- Hollow motor shaft of a small joint drive in a robot's gimbal. It turns the gear's wave generator at 2,400 rpm.
- Datum: the drive's mounting face, z = 0, with the gear toward +z.
- Bearings 15 x 24 x 5: rear from z = -21 to -16, which locates the shaft; front from 3 to 8.
- Magnet ring: bore 26, from z = -10 to -2, bonded. The windings leave 35 mm.
- Wave generator: bore 14 H7 with flats 13 apart, from z = 11.5 to 18. It must stay tight and centred. A seal runs on its front face.
- Brake hub and encoder disc: bore 14 with flats 13 apart, from z = -21 back, bonded.
- A 9 mm tube passes through and turns slowly. A bush of 11 mm outside and 6 long guides it at the rear.
- A magnet on that tube starts at z = -36.6.
- Torque: 0.7 N m peak. 3 a year.

The walls are thin and the fits fine, so the shaft is turned from 42CrMo4 and bored, and its flats are milled with the shaft upright.

It is 54.1 mm long, from z = -36.1, half a millimetre short of the magnet, to 18, flush with the wave generator. The 10 mm bore leaves the tube 0.5 mm all round and widens to 11 mm at the tail for the bush.

Both bearings press on 15.01 mm journals, against a 17.5 mm collar between them. The magnets' seat is 25.95 mm, which leaves a film for the adhesive, and a 29 mm rim stops the ring.

The nose is 14.04 mm, js7. In the H7 bore it is always 0.013 to 0.049 mm tight, so it centres and holds the wave generator, while flats 12.95 mm apart carry the torque. The tail is 13.95 mm with the same flats, so hub and disc slide on. Its wall is 0.975 mm at the thinnest, beside the bush.

The part in CadQuery (millimetres):

```python
"""Rotor shaft 50x8."""

import cadquery as cq

LEAD_IN = 0.4  # chamfer on edges that enter or guide
BOND = 0.05
PRESS = 0.02
SPLINE_W, SPLINE_M = 6.5, 3
BRAKE_LENGTH = 12
STACK, OVERHANG, ROTOR_BORE = 8, 4, 26
CAN_FLANGE = 3
SHIELD_FLANGE = 2
SHIELD_SPIGOT = 3
CAN_FLOOR = 7
CAN_LIP = 1
GEAR_START = CAN_FLANGE + SHIELD_FLANGE
SHAFT_D, SHAFT_END_D, SHAFT_BORE, SHAFT_COLLAR, SHAFT_FLATS = 15, 14, 10, 17.5, 13
GENERATOR_PRESS = 0.04  # of a shaft's nose in the wave generator's H7 bore; it holds against the gear's pull into the cup
SHAFT_BEARING_W = 5
SHAFT_JOURNAL = SHAFT_D + PRESS / 2
GUIDE_D = 11
GUIDE_L = 6
MAGNET_T = 3
MAGNET_REACH = 5.6


def turned(outline):
    """A turned piece from (diameter, z) points, anticlockwise. Outside corners get a lead-in unless a side is 0.8 mm or shorter."""
    points = [cq.Vector(d / 2, z) for d, z in outline]
    section = []
    for a, b, c in zip(points[-1:] + points, points, points[1:] + points[:1]):
        u, v = (b - a).normalized(), (c - b).normalized()
        if u.cross(v).z > 0.9 and min((b - a).Length, (c - b).Length) > 2 * LEAD_IN:
            section += [b - u * LEAD_IN, b + v * LEAD_IN]
        else:
            section.append(b)
    return cq.Workplane("XZ").polyline([(p.x, p.y) for p in section]).close().revolve(360, (0, 0, 0), (0, 1, 0))


def shaft_flats(flats, z0, z1):
    x = (flats - BOND + SHAFT_D) / 2
    return (
        cq.Workplane("XY", origin=(0, 0, z0))
        .pushPoints([(-x, 0), (x, 0)])
        .box(SHAFT_D, SHAFT_D, z1 - z0, centered=(True, True, False))
    )


def shaft(nose, shoulder, tail, middle):
    """A hollow shaft in two 6802 bearings. Its nose (from, to) and its tail have two flats each. The wave generator is pressed on the nose, and the tail takes the tube's guide."""
    end, collar, tip = SHAFT_END_D - BOND, shoulder + SHAFT_BEARING_W, SHAFT_END_D + GENERATOR_PRESS
    body = turned([
        (SHAFT_BORE, tail + GUIDE_L), (GUIDE_D, tail + GUIDE_L), (GUIDE_D, tail),
        (end, tail), (end, shoulder), (SHAFT_JOURNAL, shoulder), (SHAFT_JOURNAL, collar), (SHAFT_COLLAR, collar), *middle, (SHAFT_COLLAR, CAN_FLANGE),
        (SHAFT_JOURNAL, CAN_FLANGE), (SHAFT_JOURNAL, nose[0]), (tip, nose[0]), (tip, nose[1]), (SHAFT_BORE, nose[1])])
    for span in (nose, (tail, shoulder)):
        body = body.cut(shaft_flats(SHAFT_FLATS, *span))
    return body


# Heights in the motor: both ends of the stack, the can's floor, the brake's end
stack_top = CAN_FLANGE - 1 - OVERHANG
stack = stack_top - STACK
floor = stack - OVERHANG - 1
brake = floor - CAN_FLOOR - BRAKE_LENGTH

rear_bearing = floor - CAN_FLOOR + CAN_LIP  # the underside of the shaft's rear bearing, in the can's floor
rotor_tail = brake - MAGNET_REACH + MAGNET_T + 0.5  # just short of the output's magnet

# Heights in the gear: circular spline and its seat
spline = GEAR_START + SHIELD_SPIGOT + 0.5 + SPLINE_M
nose = (spline, spline + SPLINE_W)

seat, rim = ROTOR_BORE - BOND, ROTOR_BORE + 3
middle = [(SHAFT_COLLAR, stack), (seat, stack), (seat, stack_top), (rim, stack_top), (rim, stack_top + 1.5), (SHAFT_COLLAR, stack_top + 1.5)]

result = shaft(nose, rear_bearing, rotor_tail, middle)
```
